A mecanum wheel of a toy, 72 mm across, has a hub in two halves with seven rollers between them. Design the outer half for the wheels of one hand.

Datum: the wheel's axis and middle plane, z outwards.

- Seven steel pins, 2 mm by 42 mm, cross the middle plane 27.5 mm from the axis at 45 degrees to it. Seen from outside, their outer ends lean anticlockwise. This half holds those ends.
- The rollers are 34 mm long, 17 mm thick in the middle and 12.4 mm at the ends, and must run free.
- The inner half grips the pins first. At z = 0 it has three sockets, 4.75 mm wide and 0.6 mm deep with 2.4 mm holes, 11.5 mm from the axis at 0, 103 and 257 degrees.
- A trim ring, 36.9 by 1.8 mm, lies flush in the outer face, at z = 18.2.
- A screw head of 5 mm on the axis must be reachable from outside.
- One pin end carries up to 13 N.
- 200,000 a year.

The pins decide the shape. Their ends lie 14.9 mm from the middle plane, so seven lobes reach out to them from a central drum. Each lobe has a slot that opens toward the inner half, which lets this half drop over all seven pins at once. The slot is 2.24 mm wide at its mouth and about 2.1 mm round the pin: loose, because the inner half already holds the pins.

The lobes end 34.5 mm from the axis, 1.5 mm inside the rollers' circle, and are hollowed to clear each roller by about 0.5 mm round its sides and 0.2 mm at each end.

It is black ABS, injection moulded. All slots and the drum's inside draw along the axis, so no slides are needed. The drum is 36.4 mm across with walls of 1.3 to 1.7 mm.

Three bosses of 4.6 mm stand 0.6 mm past the middle plane into the sockets and take tapping screws. Their uneven spacing allows only one way to mate. Five forked spokes stiffen the 1.3 mm dish, and a 7 mm hole lets the axle screw through.

CAD program (build123d, mm):

```python
"""Right hand outer hub."""

import functools
import math
from build123d import *

SIDES = (1, -1)
CUT = Mode.SUBTRACT
WALL = 1.5
THIN_WALL = 1.3
DRAFT = 1
LEAD_IN = 0.3
SMALL_SCREW = dict(d=2.2, length=6.5, head_d=4.2, head_h=1.83, pilot=1.7, clear=2.4, boss=4.6, well=4.8)  # tapping screw 2.2 x 6.5
WHEEL_R = 36
HUB_HALF = 18  # from the middle plane to a face
ROLLERS = 7
ROLLER_ORBIT = 27.5
ROLLER_ANGLE = 45
ROLLER_LENGTH = 34
ROLLER_END_R = 6.2
ROLLER_FLOAT = 0.4
PIN_SEATS = {"inner": 2.18, "outer": 2.34}  # width at z = 5, below the lobes, from where the slots narrow: the inner hub grips the pins while the outer one is put on
PIN_D = 2
ROLLER_PIN_LENGTH = 42
HUB_PARTING = 14.5
HUB_DRUM_R = 18.2
HUB_DISH_R = 16.3
HUB_DISH_Z = 12
HUB_WEB_R = 26
LOBE_TIP = (26.1, 13.8)  # centre of a lobe's round end, radial and tangential to its roller
LOBE_R = 5
LOBE_ROOT_ANGLES = (2, 52)
LOBE_BEVEL = 22
LOBE_HEEL = ((23.6, 14.5, 7), (-0.8, 0.35, -0.35))  # the facet that clears the next roller
SPOKES = 5
SPOKE_W = 1.5
SPOKE_FORK_R = 10.5
SPOKE_FORK_ANGLE = 19
SPOKE_TOP = 16.3
HUB_EYE_D = 7
HUB_NAVE_D = 13.5
HUB_STUD_ORBIT = 5.2
HUB_RING_D = 37
HUB_RING_H = 1.8
HUB_SCREWS = [(11.5 * math.cos(k * math.tau / ROLLERS), 11.5 * math.sin(k * math.tau / ROLLERS)) for k in (0, 2, 5)]  # uneven, so the halves mate one way only


def beside(centre, distance, angle):
    """The point at that distance and angle from a centre."""
    return (centre[0] + distance * math.cos(math.radians(angle)), centre[1] + distance * math.sin(math.radians(angle)))


def outline(*polygons):
    """A sketch of polygons; a corner with a third number is rounded to that radius."""
    with BuildSketch() as sketch:
        for corners in polygons:
            points = [corner[:2] for corner in corners]
            anticlockwise = sum(a[0] * b[1] - b[0] * a[1] for a, b in zip(points, points[1:] + points[:1])) > 0
            Polygon(*(points if anticlockwise else points[::-1]), align=None)
            for corner in corners:
                if len(corner) > 2:
                    fillet(sketch.vertices().sort_by_distance((*corner[:2], 0))[0], corner[2])
    return sketch.sketch


def oblong(u0, u1, v0, v1, r=0):
    return outline([(u, v, r) if r else (u, v) for u, v in ((u0, v0), (u1, v0), (u1, v1), (u0, v1))])


def circles(d, *centres, bore=0):
    with BuildSketch() as sketch:
        with Locations(*(centres or [(0, 0)])):
            Circle(d / 2)
            if bore:
                Circle(bore / 2, mode=CUT)
    return sketch.sketch


def across(axis, at):
    """The sketch plane square to an axis: (y, z) across x, (x, z) across y, (x, y) across z."""
    return {"x": Plane.YZ.offset(at), "y": Plane.XZ.offset(-at), "z": Plane.XY.offset(at)}[axis]


def prism(axis, sketch, start, end, draft=0):
    """The sketch, drawn at start, extruded along the axis to end; it narrows on the way by the draft."""
    way = Vector(*(math.copysign(name == axis, end - start) for name in "xyz"))
    faces = [face if face.normal_at().dot(way) > 0 else -face for face in (across(axis, start) * sketch).faces()]
    with BuildPart() as solid:
        extrude(faces, amount=abs(end - start), taper=draft)
    return solid.part


def feature(solid, mode=Mode.ADD, within=None, twin=False):
    """Adds a solid to the piece in hand, or cuts it out: only what lies within another, and with twin on both sides."""
    with BuildPart() as tool:
        add(solid)
        if twin:
            mirror(about=Plane.XZ)
        if within is not None:
            add(within, mode=Mode.INTERSECT)
    add(tool.part, mode=mode)


def pad(axis, sketch, start, end, draft=0, within=None, twin=False):
    feature(prism(axis, sketch, start, end, draft), Mode.ADD, within, twin)


def pocket(axis, sketch, start, end, draft=0, within=None, twin=False):
    feature(prism(axis, sketch, start, end, draft), CUT, within, twin)


def turned(profile, axis=Axis.Z):
    """A profile revolved about an axis: (r, z) about z, (x, r) about x, (r, y) about y."""
    with BuildPart() as solid:
        revolve((Plane.XZ if axis == Axis.Z else Plane.XY) * outline(profile), axis)
    return solid.part


def rod(axis, d, start, end, *centres, draft=0, lead=0):
    """Round bosses, pegs or holes of diameter d at end, wider toward start by the draft. lead: a chamfer on a peg's end, or if negative a hole's countersunk mouth at start."""
    length, r = abs(end - start), d / 2
    root = r + length * math.tan(math.radians(draft))
    foot = [(root - lead, 0), (root, -lead)] if lead < 0 else [(root, 0)]
    tip = [(r, length - lead), (r - lead, length)] if lead > 0 else [(r, length)]
    plane = across(axis, start)
    way = Vector(*(math.copysign(name == axis, end - start) for name in "xyz"))
    with BuildPart() as solid:
        with Locations(*(Plane(plane.from_local_coords(centre[:2]), plane.x_dir, way).location for centre in centres or [(0, 0)])):
            add(turned([(0, 0), *foot, *tip, (0, length)]))
    return solid.part


def boss(axis, d, start, end, *centres, draft=DRAFT, lead=0, within=None):
    feature(rod(axis, d, start, end, *centres, draft=draft, lead=lead), Mode.ADD, within)


def bore(axis, d, start, end, *centres, draft=0, lead=0, within=None):
    feature(rod(axis, d, start, end, *centres, draft=draft, lead=-lead), CUT, within)


def pilot(axis, d, start, end, *centres, within=None):
    """A hole for a tapping screw or a peg, of diameter d at its mouth; a deep one starts 0.08 wider and tapers, so that its pin draws."""
    length = abs(end - start)
    draft = 0.75 if length > 3.5 * d else 0
    bore(axis, d + (0.08 if draft else 0) - 2 * length * math.tan(math.radians(draft)), start, end, *centres, draft=draft, lead=LEAD_IN, within=within)


def roller_place(k, hand):
    """Where roller k lies in a wheel whose axis is z."""
    return Rot(0, 0, 360 * k / ROLLERS) * Pos(ROLLER_ORBIT, 0, 0) * Rot(-hand * ROLLER_ANGLE, 0, 0)


def roller_barrel(half, grown=0.0):
    """The outline that fills the wheel's circle."""
    end_r = ROLLER_END_R + 0.8 * grown
    with BuildPart() as barrel:
        with BuildSketch(Plane.XZ):
            with BuildLine():
                ThreePointArc((end_r, -half), (WHEEL_R - ROLLER_ORBIT + grown, 0), (end_r, half))
                Polyline((end_r, half), (0, half), (0, -half), (end_r, -half))
            make_face()
        revolve(axis=Axis.Z)
    return barrel.part


@functools.cache
def hub_star(seat_w):
    """What both halves of a hub share: drum, web and seven lobes, each with a seat for a pin that opens toward the other half."""
    reach = math.hypot(*LOBE_TIP)
    bearing = math.degrees(math.atan2(LOBE_TIP[1], LOBE_TIP[0]))
    with BuildSketch() as arm:
        with BuildLine():
            nose = ThreePointArc(beside(LOBE_TIP, LOBE_R, bearing - 60), beside((0, 0), reach + LOBE_R, bearing), beside(LOBE_TIP, LOBE_R, bearing + 60))
            Polyline(nose @ 1, beside((0, 0), HUB_WEB_R - 3, LOBE_ROOT_ANGLES[1]), beside((0, 0), HUB_DISH_R, bearing), beside((0, 0), HUB_WEB_R - 3, LOBE_ROOT_ANGLES[0]), nose @ 0)
        make_face()
    end = (ROLLER_PIN_LENGTH + 0.1) / 2 * math.sqrt(0.5)
    skin = (PIN_D + 0.06) / 2 * math.sqrt(0.5)
    seat = outline([(5 - skin, 5 + skin), (end - skin, end + skin), (end + skin, end - skin), (end + skin + 0.15, 0), (5 - skin, 0)])
    with BuildPart() as lobe:
        pad("z", circles(2 * LOBE_R, LOBE_TIP), HUB_PARTING, 6, 1.5)
        split(bisect_by=Plane(LOBE_HEEL[0], z_dir=LOBE_HEEL[1]), keep=Keep.BOTTOM)
        pad("z", arm.sketch, HUB_PARTING, HUB_HALF, LOBE_BEVEL)
        split(bisect_by=Plane((0, 15.5, 8.8), z_dir=(0, 1, -1)), keep=Keep.BOTTOM)
        pocket("z", oblong(ROLLER_ORBIT - seat_w / 2, ROLLER_ORBIT + seat_w / 2, 0, 25), 5, HUB_HALF, 0.75, within=prism("x", seat, 20, 35))
    with BuildPart() as star:
        add(turned([(0, 0), (HUB_DRUM_R, 0), (HUB_DRUM_R + 0.25, HUB_PARTING), (HUB_WEB_R, HUB_PARTING), (HUB_WEB_R, HUB_PARTING + 0.6), (HUB_RING_D / 2 + 1.6, HUB_HALF - 0.4), (HUB_RING_D / 2 + 1.3, HUB_HALF + 0.2), (0, HUB_HALF + 0.2)]))
        with PolarLocations(0, ROLLERS):
            add(lobe.part)
        with Locations(*(roller_place(k, 1) for k in range(ROLLERS))):
            add(roller_barrel((ROLLER_LENGTH + ROLLER_FLOAT) / 2, 0.5), mode=CUT)
    return star.part


@functools.cache
def outer_hub():
    face, floor = HUB_HALF + 0.2, HUB_DISH_Z - THIN_WALL
    fork = [beside((0, 0), HUB_DISH_R + 0.6, way * SPOKE_FORK_ANGLE) for way in SIDES]
    w = SPOKE_W / 2
    spoke = outline([(4, -w * 1.4), (SPOKE_FORK_R - w, -w * 1.4), (fork[1][0] - w, fork[1][1] - w * 0.6), (fork[1][0] + w / 2, fork[1][1] + w * 1.2), (SPOKE_FORK_R + w * 1.2, 0),
                     (fork[0][0] + w / 2, fork[0][1] - w * 1.2), (fork[0][0] - w, fork[0][1] + w * 0.6), (SPOKE_FORK_R - w, w * 1.4), (4, w * 1.4)])
    with BuildPart() as hub:
        add(hub_star(PIN_SEATS["outer"]))
        bore("z", 2 * HUB_DISH_R - 0.2, face, HUB_DISH_Z, draft=DRAFT)
        bore("z", HUB_RING_D, face, face - HUB_RING_H, lead=0.2)
        bore("z", 2 * (HUB_DRUM_R - WALL), 0, floor, draft=DRAFT)
        boss("z", HUB_NAVE_D, HUB_DISH_Z, SPOKE_TOP - 0.5, draft=3)
        with PolarLocations(0, SPOKES):
            pad("z", spoke, HUB_DISH_Z, SPOKE_TOP - 1, 2)
        with PolarLocations(HUB_STUD_ORBIT, SPOKES, 180 / SPOKES):
            bore("z", 1.2, SPOKE_TOP, SPOKE_TOP - 2)
        bore("z", HUB_EYE_D, SPOKE_TOP, floor, draft=DRAFT)
        boss("z", SMALL_SCREW["boss"], floor, -0.6, *HUB_SCREWS, lead=LEAD_IN)
        pilot("z", SMALL_SCREW["pilot"], -0.6, floor, *HUB_SCREWS)
    return hub.part


result = outer_hub()
```
